When a classroom robot hand closes on a ball, its thumb presses from the side opposite the fingers. This part is the thumb's end. It folds on a joint as a short link pushes its heel.

Datum: the joint's axis; x to the thumb's back, y outwards.

- Joint (0, 0): M2 screw threaded into the tip, clamping a 6.5 mm flange.
- Link (6.2, −2.8), pushing nearly along y: M2 screw threaded in from the other face, clamping a 5 mm collar. No nuts fit.
- Stop nut, 4 mm across flats, at (4.2, −9.4); the tip must open by 10° without meeting it.
- Reach: at least 17 mm beyond the joint.
- Press on the ball: up to 5.3 N, 13.4 mm from the joint.
- Annual need: 800.

The press makes 5.3 N × 13.4 mm = 71 N mm about the joint, and the link answers on a 6.4 mm lever with 11 N. Acrylic carries that easily; the threads decide the thickness. At 4 mm, an M2 screw has two diameters of thread in the plate.

The tip is laser-cut to a blunt wedge that reaches 19.6 mm past the joint. Its end is rounded by 2.2 and 3 mm, so no corner digs into a soft ball. The heel has a 3 mm radius round the link's screw: the collar lies fully on it, and 2 mm of wall remains. It still clears the stop nut by 0.4 mm when the tip opens by 10°.

At the joint, the nearest edge is 4.7 mm from the axis, outside the flange. Both screw holes are drilled and tapped after cutting. A plain 2.1 mm hole lies near the outer end.

CAD program (FreeCAD, mm):

```python
"""Thumb tip. The origin is the thumb's knuckle; the brief's datum, the tip's joint, lies at (-15.2, 39). x and y run as in the brief."""

import FreeCAD as App
import Part
from FreeCAD import Vector
from math import asin, atan2, cos, sin

TAPPED_T = 4  # the tip's thickness: M2 threads are two diameters deep
M2 = 2
SLEEVE_BORE = 2.1
BOSS_R = 3
THUMB_END = Vector(-15.2, 39, 0)
THUMB_HEEL = Vector(-9, 36.2, 0)
THUMB_TIP_OUTLINE = [
    (THUMB_HEEL, BOSS_R),
    (Vector(-20.6, 53.4, 0), 2.2),
    (Vector(-24.8, 52.6, 0), 3),
    (Vector(-15.6, 39, 0), 4.6),
]
THUMB_HOLE_AT = Vector(-20.9, 51.1, 0)


def belt(circles):
    """A face inside a line that runs anticlockwise round circles (centre, radius); a negative radius is a hollow."""
    following = circles[1:] + circles[:1]
    rights = []
    for (a, ra), (b, rb) in zip(circles, following):
        angle = atan2(b.y - a.y, b.x - a.x) - asin((rb - ra) / (b - a).Length)
        rights.append(Vector(sin(angle), -cos(angle), 0))
    edges = []
    for (a, ra), (b, rb), right, next_right in zip(circles, following, rights, rights[1:] + rights[:1]):
        start, end = a + right * ra, b + right * rb
        middle = b + (right + next_right).normalize() * rb
        edges.append(Part.LineSegment(start, end).toShape())
        edges.append(Part.Arc(end, middle, b + next_right * rb).toShape())
    return Part.Face(Part.Wire(edges))


def plate_of(face, thickness, holes):
    """A flat plate with holes (centre, diameter)."""
    plate = face.extrude(Vector(0, 0, thickness))
    for centre, diameter in holes:
        plate = plate.cut(Part.makeCylinder(diameter / 2, thickness, centre))
    return plate


face = belt(THUMB_TIP_OUTLINE)

result = plate_of(face, TAPPED_T, [(THUMB_END, M2), (THUMB_HEEL, M2), (THUMB_HOLE_AT, SLEEVE_BORE)])
Part.show(result)
```
